- 300 a year are needed, for the left side of a robot arm's elbow. The part covers the opening where the wiring turns into the joint.
- Measure outward from the arm's mid-plane, and round the elbow axis from the arm's rear toward its end.
- The arm's seat is 88.7 mm out, with a 0.8 mm squeezed gasket on it. The opening is Ø73, with a wiring slot toward the shoulder. A step of radius 59.5 bounds the seat on that side.
- M3 threads: radius 42 at 13.5°, 58.5°, 103.5° and 148.5°; radius 46 at −31.5° and 193.5°.
- The arm's face is 97 mm out at the axis and rises 10 mm in 310 toward the shoulder. Its bevel runs from radius 42 at the face to radius 69, 20 mm deeper. The part continues both.
- The wiring and its clip reach 87 mm out.
- Blows in transport, dust and oil mist; opened for wiring work.

Only 7.5 mm lies between the squeezed gasket and the arm's outer face, so this is a thin lid that must still take a blow. Sand-cast A356 follows the arm's sloping face and bevel without a costly tool, and takes the same paint as a metal arm.

The pocket's floor runs parallel to the sloping face, 4 mm under it. That gives an even wall, which casts more soundly than a solid lid. The wiring and its clip stop short of the seat and need none of the pocket's depth.

The rim stays solid for the six screws. Each passes a Ø3.4 hole and bears on 3.5 mm of metal in a Ø6 counterbore. An M3 × 10 then reaches 10 − 3.5 − 0.8 = 5.7 mm into the arm.

The outline stops 0.5 mm short of the arm's step, so painted edges don't rub. After casting only the seat and the holes are machined; tumbling takes off the sharp edges.

The model, in FreeCAD:

```python
"""Elbow cover, drawn in its place on the arm.

The arm's mid-plane is y = 0 and outward is -y. The shoulder axis J2 is at x = z = 0, the elbow axis J3 at x = 0, z = 310; +x is the arm's rear and +z its end.
"""

import math
import FreeCAD as App
import Part
from FreeCAD import Vector

ARM_LENGTH = 310
SEAM = 0.5  # gap round a cover
CLEAR = 3.4  # for M3


def polar(r, angle):
    return (r * math.cos(math.radians(angle)), r * math.sin(math.radians(angle)))


def outward(shape, x, y, z):
    """Stands a shape drawn along +z on (x, y, z), pointing out of the arm."""
    shape.Placement = App.Placement(Vector(x, y, z), App.Rotation(Vector(1, 0, 0), 90))
    return shape


def tapered(r, z, y0, y1, draft):
    """A round prism about (0, z) in the side view that narrows from y0 to y1."""
    height = y0 - y1
    return outward(Part.makeCone(r, r - height * math.tan(math.radians(draft)), height), 0, y0, z)


ARM_HALF = 107
ARM_HALF_ELBOW = 97
ARM_REACH = ARM_HALF + 9  # how far out the cover's outline is drawn, well past the arm's face
ARM_SKIN = [(20, 80, 69, 2200, 355), (0, 57, 42, 950, 450)]  # the bevel round the side face
ARM_CREASE = 8  # radius on the outer edge of the bevel
ELBOW_SEAM_R, ELBOW_SEAT, ELBOW_OPENING = 59.5, 89.5, 73
ELBOW_AXIS = 9
ELBOW_SCREWS = [(x, ARM_LENGTH + z) for x, z in (polar(r, 90 - ELBOW_AXIS + 45 * k) for r, k in ((46, -2.5), (42, -1.5), (42, -0.5), (42, 0.5), (42, 1.5), (46, 2.5)))]


def arm_outline(r0, r1, front, back):
    """The side view (x, z): rounds about J2 and J3, a bowed front and a hollow back."""
    j2, j3 = Vector(0, 0, 0), Vector(0, ARM_LENGTH, 0)

    def centre(a, b):
        z = (a * a - b * b + ARM_LENGTH ** 2) / (2 * ARM_LENGTH)
        return Vector(math.sqrt(a * a - z * z), z, 0)

    def arc(c, r, p, q):
        return Part.Arc(p, c + ((p + q) * 0.5 - c).normalize() * r, q)

    f, b = centre(front - r0, front - r1), centre(back + r0, back + r1)
    b0, b1 = j2 + (b - j2).normalize() * r0, j3 + (b - j3).normalize() * r1
    f0, f1 = j2 - (f - j2).normalize() * r0, j3 - (f - j3).normalize() * r1
    arcs = [Part.Arc(f0, Vector(0, -r0, 0), b0), arc(b, back, b0, b1),
            Part.Arc(b1, Vector(0, ARM_LENGTH + r1, 0), f1), arc(f, front, f1, f0)]
    return Part.Wire([a.toShape() for a in arcs])


def arm_level(depth):
    """A plane so far under the arm's side face, which leans in toward the elbow."""
    angle = math.degrees(math.atan2(ARM_LENGTH, ARM_HALF - ARM_HALF_ELBOW))
    return App.Placement(Vector(0, depth - ARM_HALF, 0), App.Rotation(Vector(1, 0, 0), angle))


def edges_at(shape, depth):
    """The edges that lie in an arm level."""
    to_level = arm_level(depth).inverse()
    return [e for e in shape.Edges if abs(to_level.multVec(e.CenterOfMass).z) < 0.01]


def arm_skin():
    skin = Part.makeLoft([arm_outline(*level[1:]).transformed(arm_level(level[0]).toMatrix()) for level in ARM_SKIN], True, True)
    return skin.makeFillet(ARM_CREASE, edges_at(skin, 0))


COVER_WALL, COVER_SPOT, COVER_DRAFT = 4, 6, 3
ELBOW_HEAD = 3.5
SCREW_HEIGHT = 11


def elbow_cover_body():
    """The arm's skin over the seat and inside the seam, with a narrow upright rim."""
    region = tapered(ELBOW_SEAM_R - SEAM, ARM_LENGTH, -(ELBOW_SEAT + 0.5), -ARM_REACH, COVER_DRAFT)
    cover = arm_skin().common(region)
    rim = [f for f in cover.Faces if abs(f.CenterOfMass.y + ELBOW_SEAT + 0.5) < 0.001][0]
    return cover.fuse(rim.extrude(Vector(0, 0.5, 0))).removeSplitter()


def elbow_cover_pocket():
    """A hollow from under the seat up to a plane, with a rounded floor."""
    hollow = tapered((ELBOW_OPENING + 1) / 2, ARM_LENGTH - 2, -(ELBOW_SEAT - 3), -(ARM_HALF + 1), 12)
    wall = Part.makeBox(200, 200, 50, Vector(-100, 200, 0)).transformed(arm_level(COVER_WALL).toMatrix())
    hollow = hollow.cut(wall)
    return hollow.makeFillet(2.5, edges_at(hollow, COVER_WALL))


def cover_cuts():
    """A counterbored hole for each M3 screw, whose head bears so far over the seat."""
    cuts = []
    for x, z in ELBOW_SCREWS:
        # screws
        cuts.append(outward(Part.makeCylinder(CLEAR / 2, SCREW_HEIGHT + 1), x, -ELBOW_SEAT + 1, z))
        # screw heads
        cuts.append(outward(Part.makeCylinder(COVER_SPOT / 2, SCREW_HEIGHT - ELBOW_HEAD), x, -(ELBOW_SEAT + ELBOW_HEAD), z))
    return cuts


body = elbow_cover_body()
pocket = elbow_cover_pocket()

result = body.cut(pocket)
for cut in cover_cuts():
    result = result.cut(cut)

Part.show(result)
```
